A drone's battery slides into its box from the tail. On each side a gap has to be filled, so that the battery goes in by hand yet does not shift in flight.

- The gap between the box's wall and the battery is 10 mm.
- The battery is 240 mm long, weighs 3 kg and has a smooth shrink sleeve that must not be cut.
- Posts at both ends of the wall leave 230 mm of length between them.
- The wall is solid for only 29 mm above the floor's top; above that are windows.
- Past the tail posts, the battery may still be 2 mm off centre.
- The guide stays in the box when the battery is out, on either wall.
- It is used daily, outdoors.

Two per aircraft make 240 a year.

The sleeve must not be cut and the battery must not rattle, so the guide should be soft and nearly fill the gap. I make it 9.8 mm deep, which leaves 0.2 mm for sliding. A tight fit would drag along the whole length and peel the strip off.

It is closed-cell foam, 8 mm wide, glued by its back to the solid band of the wall. At 224 mm it fits between the posts with 3 mm to spare at each end and supports nearly the whole battery.

The tail end tapers by 5 mm over its last 25 mm. A battery that comes in 2 mm off centre therefore meets a slope and not a step.

The profile is laser-cut from 8 mm sheet, so depth and taper come from one cut. The strip is the same on both faces and can be turned over for the other wall.

The model, in CadQuery:

```python
"""Side guide."""

import cadquery as cq

CAGE = (110, 250)
CAGE_T = 2
BATTERY = (86, 240, 88)
GUIDE_L, GUIDE_T, GUIDE_PLAY, GUIDE_LEAD = 224, 8, 0.2, (25, 5)  # foam strips hem the pack in


def guide(gap, thickness):
    """Its back lies along x, and it tapers toward the tail."""
    end, deep = GUIDE_L / 2, gap - GUIDE_PLAY
    return (
        cq.Workplane("XY")
        .polyline([(-end, 0), (end, 0), (end, deep - GUIDE_LEAD[1]), (end - GUIDE_LEAD[0], deep), (-end, deep)])
        .close()
        .extrude(thickness)
    )


def side_guide():
    return guide((CAGE[0] - BATTERY[0]) / 2 - CAGE_T, GUIDE_T)


result = side_guide()
```
